Keep flame, spatter and slag out of a torch lifter, 185 mm high, on its left side and its front, where the torch hangs. From the screw's axis the frame reaches 14 mm to each side and 25 mm to the front; its upright front corners are rounded to a radius of 2 mm. The left side has M3 threads 16 mm in front of the axis, 4 and 181 mm up, and one 36.75 mm behind it, 92.5 mm up. A bracket wider than the lifter begins 42 mm behind the axis. The torch arm slides up and down with its back face 27 mm in front of the axis; its carrier leaves through an open slot in the right side and crosses the front plane from 20 mm right of the axis outward. 200 a year.

The slot on the right cannot be closed, because the carrier moves in it, but it can be shaded. I let the front run past the lifter's right corner to 19 mm from the axis. That covers part of the slot's mouth and stays 1 mm clear of the carrier.

Front and left side are one sheet with a single bend, so no seam faces the flame at that corner. Between frame and arm there are only 2 mm, so the sheet is 1 mm thick and leaves the other millimetre as running clearance. The side ends 41.5 mm behind the axis, just short of the bracket.

Stainless steel 304 stands the heat and has no coating to burn off; it is only brushed. Three 3.4 mm holes meet the threads in the side. The front has none, so no screw head stands in the arm's way.

The part in build123d (millimetres):

```python
"""Lifter cover. Left side and front; the front reaches on past the corner, and shades the slider's slot from the flame."""

from build123d import *

CLEAR = {3: 3.4, 4: 4.5, 5: 5.5, 6: 6.6, 8: 9}
LIFT_W = 28
LIFT_H = 185
LIFT_FRONT = 25
LIFT_BACK = 32
END_T = 8
COVER_T = 1
COVER_SCREW_Y = -16
COVER_REAR = 41.5
COVER_SHADE = 19
UP = (0, 0, 1)
LEFT = (-1, 0, 0)
RIGHT = (1, 0, 0)
BACK = (0, 1, 0)
UNDER = (Align.CENTER, Align.CENTER, Align.MAX)


def at(point, normal=UP, x_dir=None):
    return Location(Plane(point, x_dir=x_dir, z_dir=normal))


def on(points, normal=UP):
    return Locations(*[at(p, normal) for p in points])


def bore(d, depth):
    Cylinder(d / 2, depth, align=UNDER, mode=Mode.SUBTRACT)


def span(x0, x1, y0, y1, z0, z1, mode=Mode.ADD):
    with Locations((x0, y0, z0)):
        Box(x1 - x0, y1 - y0, z1 - z0, align=Align.MIN, mode=mode)


def patch(x0, x1, y0, y1, mode=Mode.ADD):
    with Locations((min(x0, x1), min(y0, y1))):
        Rectangle(abs(x1 - x0), abs(y1 - y0), align=Align.MIN, mode=mode)


def fold(middle, inward, way, length, leg, t, r=None):
    """A square bend of inside radius r (t, if none is given) and its flange. middle lies on the outer corner line; the sheet runs inward from it, the flange along way."""
    outer = t + (r or t)
    with BuildSketch(Plane(middle, x_dir=inward, z_dir=Vector(inward).cross(Vector(way)))) as section:
        with Locations((outer, outer)):
            Circle(outer)
            Circle(outer - t, mode=Mode.SUBTRACT)
        patch(0, outer, 0, outer, Mode.INTERSECT)
        patch(0, t, outer, leg)
    extrude(section.sketch, length / 2, both=True)


END_ZS = [END_T / 2, LIFT_H - END_T / 2]
COVER_HOLES = [*[(COVER_SCREW_Y, z) for z in END_ZS], ((LIFT_BACK + COVER_REAR) / 2, LIFT_H / 2)]

t, x, y = COVER_T, -LIFT_W / 2 - COVER_T, -LIFT_FRONT - COVER_T
with BuildPart() as cover:
    span(x, x + t, y + 2 * t, COVER_REAR, 0, LIFT_H)
    fold((x, y, LIFT_H / 2), BACK, RIGHT, LIFT_H, COVER_SHADE - x, t)
    with on([(x, *p) for p in COVER_HOLES], LEFT):
        bore(CLEAR[3], t)

result = cover.part
```
